A two-stage spur gearbox for a cord winch runs between two plates, 30 mm apart. This is the inner one, which also fixes the gearbox to a rail. Positions are from the drum shaft's axis, rearward and up.

- Drum shaft at (0, 0) and second shaft at (0, 45), each in a flanged bearing with a 22 mm outer ring. The gears on both are 71.3 mm across their tips.
- The motor hangs on the other plate, with its axis at (44, 35.6). Its two screws, 25.4 mm above and below that axis, have 9.2 mm heads and go in from this side, with the gearbox closed.
- The rail's slot lies 55 mm below the drum shaft and takes M5 hammer nuts.
- Bearing seats in both plates must stay in line when the gearbox is reopened.
- Cord pull: up to 210 N.
- One a year.

Gear centres decide this part: the two seats must be 45 mm apart here and in the opposite plate. I laser-cut 5 mm 6061-T6, with both 22 mm seats and two 6 mm dowel holes left undersize. The laser may put a hole 0.1 mm off, and a reamer only follows it, so all four are bored and then reamed through both plates, clamped together. 40 mm pins through the dowel holes reach right across the 30 mm gap and bring the plates back into line each time.

Six 5.5 mm holes take the screws of the spacers between the plates. They stand round the gears, and the closest 10 mm spacers pass the teeth by nearly 3 mm.

Two 10 mm holes sit opposite the motor's screws, so the 9.2 mm heads pass through and the motor comes off without opening anything.

The lower edge runs down over the rail's side, with three 5.5 mm holes over its slot. Spread over 123 mm, they resist the cord's pull well. The plate is painted, with seats and dowel holes masked.

CAD program (CadQuery, mm):

```python
"""Gearbox plate. x runs rearward and y up, from an origin that puts the drum shaft's axis at (662, 600); the face toward the gears lies on z = 0."""

import math
import cadquery as cq

SIDES = (-1, 1)
THICK = 5
PLATE_CORNER = 4
CLEAR = {3: 3.4, 4: 4.5, 5: 5.5, 6: 6.6, 8: 9}  # clearance holes
LEAD_IN = 0.4  # chamfer of shafts and seats
BAR = 20
TRAY_Z = 515
TRAY_H = 2 * BAR
TRAY_SLOT_Z = TRAY_Z + TRAY_H - BAR / 2
MODULE = 1.25
PINION_TEETH = 17
GEAR_TEETH = 55
CENTRES = MODULE * (PINION_TEETH + GEAR_TEETH) / 2
DRUM = (662, 600)  # x, height
CLUSTER = (DRUM[0], DRUM[1] + CENTRES)
CIM_ANGLE = -12
CIM = (CLUSTER[0] + CENTRES * math.cos(math.radians(CIM_ANGLE)), CLUSTER[1] + CENTRES * math.sin(math.radians(CIM_ANGLE)))
CIM_PITCH = 50.8
CIM_SCREWS = [(CIM[0], CIM[1] + side * CIM_PITCH / 2) for side in SIDES]
WINCH_BEARING = (10, 22, 6)
GEARBOX_OUTLINE = [(612, 535), (770, 535), (786, 570), (786, 594), (734, 664), (715, 664), (706, 694), (630, 694), (612, 655)]
GEARBOX_SPACERS = [(628, 672), (636, 685), (698, 684), (704, 589), (622, 573), (722, 578)]
GEARBOX_DOWEL, GEARBOX_DOWELS = (6, 40), [(620, 622), (715, 601)]  # they keep the bearing seats of the two plates in line
GEARBOX_FEET_X, GEARBOX_SPARE_HOLES, KEY_HOLE, HEAD_HOLE = (632, 695, 755), [(750, 584)], 8, 10

plate = (
    cq.Workplane("XY")
    .polyline(GEARBOX_OUTLINE)
    .close()
    .extrude(THICK)
    .edges("|Z")
    .fillet(PLATE_CORNER)
    .faces(">Z")
    .workplane(origin=(0, 0, 0))
    .pushPoints(GEARBOX_SPACERS + [(x, TRAY_SLOT_Z) for x in GEARBOX_FEET_X])
    .hole(CLEAR[5])
    .pushPoints([CIM, *GEARBOX_SPARE_HOLES])
    .hole(KEY_HOLE)
    .pushPoints(CIM_SCREWS)  # the motor's screws go in and out through these
    .hole(HEAD_HOLE)
    .pushPoints([DRUM, CLUSTER])
    .hole(WINCH_BEARING[1])
    .pushPoints(GEARBOX_DOWELS)
    .hole(GEARBOX_DOWEL[0])
)

# lead-in of the bearing seats, the largest holes
plate = plate.faces("<Z").edges("%CIRCLE").edges(cq.selectors.RadiusNthSelector(-1)).chamfer(LEAD_IN)

result = plate
```
